- Carries a small robot arm under a table top, so that no load goes through the wood.
- Datum: the arm's axis, and the underside of two bracket flanges as z = 0; x runs from bracket to bracket.
- Flanges: 3 mm steel, M6 holes at x = ±249, y = ±45, with room for nuts above. The brackets' upright webs are 524 mm apart, with a 3 mm inside bend radius.
- On top stands a 124 mm round riser. Its M6 screws pass down at four places on a 110 mm circle (45° and every 90°) and two on a 100 mm circle (22.5° and 202.5°).
- They end in a tapped plate, 110 along x, 100 along y and 10 thick, which must lie directly under the riser's seat.
- Load: 60 N m in any direction and 140 N down. Stiffness matters more than strength.
- Indoors; 2,000 a year.

Stiffness against tilting both ways calls for a closed section: it resists twist as well as bending. I take standard 120 × 40 × 3 steel tube. Its inside, 114 × 34 mm, lets the tapped plate slide in from the end and lie against the top wall.

Under 60 N m toward a bracket the middle tilts by 60,000 × 498 / (12 × 210,000 × 266,600) = 0.00004 rad, or 0.02 mm at 500 mm. Under 60 N m about the tube's own axis each half takes 30 N m in twist. With a torsion constant of 4 × (117 × 37)² × 3 / 308 = 730,000 mm⁴ the middle then tilts by 30,000 × 249 / (80,000 × 730,000) = 0.00013 rad, or 0.06 mm at 500 mm. So twist, not bending, sets the tube's greatest tilt.

The tube is sawn to 516 mm, which keeps its ends clear of the brackets' bend radii. All ten 6.6 mm holes go through the top wall only, so no screw squeezes the tube flat. Under the four bracket holes the bottom wall has 12 mm holes, through which a 10 mm screw head and its key pass.

Holes are drilled in a jig. The tube is powder coated with its seats masked, because paint under a clamped joint would creep.

CAD program (CadQuery, mm):

```python
"""Cross member. Its top is z = 0. It is bolted up against the brackets' flanges, through holes in its underside."""

import cadquery as cq

CLEAR = {2.5: 2.9, 3: 3.4, 4: 4.5, 5: 5.5, 6: 6.6, 8: 9}
FOOT_PCD = 110
RAIL_WALL = 3
RAIL_R = 4
BEAM_W = 120
BEAM_H = 40
BEAM_L = 516
BEAM_BOLT = (249, 45)
BEAM_ACCESS = 12
RISER_SCREW_PCD = 100
RISER_SCREW_ANGLE = 22.5

BEAM_BOLTS = [(x * BEAM_BOLT[0], y * BEAM_BOLT[1]) for x in (-1, 1) for y in (-1, 1)]


def bar(width, height, radius):
    """A rounded bar of the beam's length, about the beam's axis."""
    return (
        cq.Workplane("XY", origin=(0, 0, -BEAM_H / 2))
        .box(BEAM_L, width, height)
        .edges("|X")
        .fillet(radius)
    )


part = bar(BEAM_W, BEAM_H, RAIL_R).cut(
    bar(BEAM_W - 2 * RAIL_WALL, BEAM_H - 2 * RAIL_WALL, RAIL_R - RAIL_WALL)
)

# each hole goes through one wall
depth = RAIL_WALL + 0.5
part = (
    part.copyWorkplane(cq.Workplane("XY"))
    # the foot's bolts
    .polarArray(FOOT_PCD / 2, 45, 360, 4)
    .circle(CLEAR[6] / 2)
    .cutBlind(-depth)
    # the riser's screws
    .polarArray(RISER_SCREW_PCD / 2, RISER_SCREW_ANGLE, 360, 2)
    .circle(CLEAR[6] / 2)
    .cutBlind(-depth)
    # the beam's bolts, and the access to them from below
    .pushPoints(BEAM_BOLTS)
    .circle(CLEAR[6] / 2)
    .cutBlind(-depth)
    .copyWorkplane(cq.Workplane("XY", origin=(0, 0, -BEAM_H)))
    .pushPoints(BEAM_BOLTS)
    .circle(BEAM_ACCESS / 2)
    .cutBlind(depth)
)

result = part
```
